Each battery well on a bait boat has a snap-on hatch. This part keeps rain and spray out of the well.

Measured from the well's centre, on the deck:
- A coaming round the well is 50 x 164 mm outside, with R7 corners, and stands 3 mm high.
- The hatch lies in a recess 179 mm long. Across the boat there is room for 58.5 mm.
- Two ribs under the hatch, 1.5 mm wide, press down along the sides, 25.4 to 26.9 mm from the centreline. Its end walls press from 86.5 to 89.1 mm fore and aft.
- With the hatch shut, ribs and end walls stop 2.6 mm above the deck.
- The snaps can hold down 20 N.
- The hatch is opened every trip, wet and cold, and the part must stay put.
- 8,000 a year are needed.

The snaps set the limit: 20 N over a seal more than 400 mm round rules out solid rubber. I use soft closed-cell EPDM sponge, which does not soak up water. Sheet 4 mm thick is squeezed to 2.6 mm, about a third, which leaves travel for an uneven hatch.

The ribs and end walls bear on about 820 mm². At 14 kPa that is 12 N, and somewhat more as the foam bulges beside them.

It is a flat frame, so a rule die cuts it from sheet in one stroke. The opening is 50.2 x 164.8 mm with R7 corners and drops over the coaming, which locates it. The sides are 4 mm wide and the ends 6.9 mm, because the end walls land further out than the side ribs. Self-adhesive backing holds it to the deck when the hatch is lifted.

CAD program (build123d, mm):

```python
"""Hatch gasket."""

from build123d import *

HATCH_L = 179
WELL_W = 46
WELL_L = 160
WELL_R = 5
WELL_WALL = 2
GASKET_T = 4
GASKET_INSIDE = (WELL_W + 2 * WELL_WALL + 0.2, WELL_L + 2 * WELL_WALL + 0.8, WELL_R + WELL_WALL)
GASKET_OUTSIDE = (GASKET_INSIDE[0] + 8, HATCH_L - 0.4, 1)

with BuildPart() as gasket:
    with BuildSketch():
        RectangleRounded(*GASKET_OUTSIDE)
        RectangleRounded(*GASKET_INSIDE, mode=Mode.SUBTRACT)
    extrude(amount=GASKET_T)

result = gasket.part
```
